- Closes the greased gearbox of a wheelchair's drive wheel and carries the outer bearings of two shafts.
- Datum: joint face and output axis; x points to the motor axis, at 121.5 mm.
- Output: 6004 bearing (42 × 12 mm) from the joint face, then a 20 × 35 × 7 mm lip seal. Layshaft at x = 67.5: 6000 bearing (26 × 8 mm).
- Case outline: 70 mm radius round the output, 53 mm round the motor axis.
- Case fixings: M8 bolts at (−54, ±54) and (42, ±62); M5 threads at (−65, 0) and (152.4, ±36.8); two 5 mm dowels at 65 mm radius, ±100°.
- Loads: up to 5.3 kN on the output bearing, under 1 kN on the other.
- Room: the tyre starts 25 mm outside the joint face.
- Must open again after sealing. 100 a year.

Gear mesh depends on where the two bearing seats lie relative to the dowels, so all are cut in one set-up. Milling from 6061-T6 plate gives that accuracy without a casting pattern, which 100 a year wouldn't repay.

The lid is 11 mm thick. That holds the 8 mm layshaft bearing but not the output's bearing and seal in a row, so a 54 mm boss rises to 21.5 mm there, still clear of the tyre. The loaded bearing has 10 mm of wall between its seat and the pocket round it, and 6 mm where its last millimetre stands in the boss. The seats are 0.01 mm over size, so the outer rings slide in, and their floors are relieved to touch only those rings.

Pockets 7 mm deep, milled from the joint side, leave a 4 mm skin where no bearing needs support. The dowel holes are 5.03 mm for a sliding fit. Two extra M5 threads take the lid's own screws as jacks, to break the sealant without a lever.

CAD program (OpenSCAD, mm):

```openscad
// Gear lid. From z = 0, its joint face, which is closed with flange sealant over the grease.

$fn = 180;
eps = 0.01;

CLEAR_5 = 5.5;
CLEAR_8 = 9;
EDGE = 0.5;  // lead-in chamfer of the bearing and seal seats
SEAT_PLAY = 0.01;

function polar(radius, angles) = [for (a = angles) radius * [cos(a), sin(a)]];

// Gears: [module, teeth]
MOTOR_PINION = [1, 18];
FIRST_WHEEL = [1, 90];
LAY_PINION = [1.25, 18];
OUTPUT_WHEEL = [1.25, 90];
LAY_AT = OUTPUT_WHEEL[0] * (OUTPUT_WHEEL[1] + LAY_PINION[1]) / 2;
MOTOR_AT = LAY_AT + FIRST_WHEEL[0] * (FIRST_WHEEL[1] + MOTOR_PINION[1]) / 2;

LID_T = 11;
LID_BOSS_D = 54;
LID_BOSS_H = 21.5;
CASE_R = 70;
CASE_TOP_R = 53;
CASE_RIM = 10;
LUG_R = 11;
LUG_FILLET = 9;
LID_POCKET = [44, 26];  // radius, width
POCKET_FROM = 40;
POCKET_FLOOR = 4;
LID_WELL_D = 70;
LUGS = [[-54, -54], [-54, 54], [42, -62], [42, 62]];
LID_SCREWS = [
    [CASE_RIM / 2 - CASE_R, 0],
    for (p = polar(CASE_TOP_R - CASE_RIM / 2, [-50, 50])) [MOTOR_AT, 0] + p
];
DOWELS = polar(CASE_R - CASE_RIM / 2, [-100, 100]);
JACK_SCREWS = polar(CASE_R - CASE_RIM / 2, [-78, 78]);  // two of the lid's own screws push it off its sealant
JACK_TAP_D = 5;

// Bearings: [bore, outer diameter, width]
BEARING_6000 = [10, 26, 8];
BEARING_6004 = [20, 42, 12];
SEAL_D = 35;
SEAL_AT = 14;
SEAL_WEB_D = 30;
RELIEF = 6;  // a seat's floor is sunk inside this ring, so that it touches the outer ring only
RELIEF_DEPTH = 1;
LID_SEATS = [[[0, 0], BEARING_6004], [[LAY_AT, 0], BEARING_6000]];
DOWEL_SLIP = 5.03;

// The pear shape round both wheels and the motor.
module gear_room() {
    hull() {
        circle(CASE_R);
        translate([MOTOR_AT, 0]) circle(CASE_TOP_R);
    }
}

module case_outline() {
    offset(r = -LUG_FILLET) offset(delta = LUG_FILLET) {
        gear_room();
        for (p = LUGS) translate(p) circle(LUG_R);
    }
}

module arc_pocket(radius, width) {
    ends = [-POCKET_FROM, POCKET_FROM];
    difference() {
        circle(radius + width / 2);
        circle(radius - width / 2);
        polygon(concat([[0, 0]], polar(2 * radius + width, ends)));
    }
    for (p = polar(radius, ends)) translate(p) circle(width / 2);
}

// A bore that opens on the joint face.
module bore(d, depth) {
    translate([0, 0, -eps]) cylinder(d = d, h = depth + eps);
}

module bearing_seat(bearing) {
    d = bearing[1];
    width = bearing[2];
    bore(d + SEAT_PLAY, width);
    bore(d - RELIEF, width + RELIEF_DEPTH);
    translate([0, 0, -eps])
        cylinder(r1 = d / 2 + EDGE + eps, r2 = d / 2, h = EDGE + eps);
}

module through_holes(spots, d) {
    for (p = spots) translate(p) bore(d, LID_T + eps);
}

difference() {
    union() {
        linear_extrude(LID_T) case_outline();
        cylinder(d = LID_BOSS_D, h = LID_BOSS_H);
    }

    translate([0, 0, -eps])
        linear_extrude(LID_T - POCKET_FLOOR + eps)
            arc_pocket(LID_POCKET[0], LID_POCKET[1]);
    translate([MOTOR_AT, 0]) bore(LID_WELL_D, LID_T - POCKET_FLOOR);

    for (seat = LID_SEATS) translate(seat[0]) bearing_seat(seat[1]);

    // Shaft seal
    bore(SEAL_WEB_D, LID_BOSS_H + eps);
    translate([0, 0, SEAL_AT]) cylinder(d = SEAL_D, h = LID_BOSS_H);
    translate([0, 0, LID_BOSS_H - EDGE])
        cylinder(r1 = SEAL_D / 2, r2 = SEAL_D / 2 + EDGE + eps, h = EDGE + eps);

    through_holes(LUGS, CLEAR_8);
    through_holes(LID_SCREWS, CLEAR_5);
    through_holes(DOWELS, DOWEL_SLIP);
    through_holes(JACK_SCREWS, JACK_TAP_D);
}
```
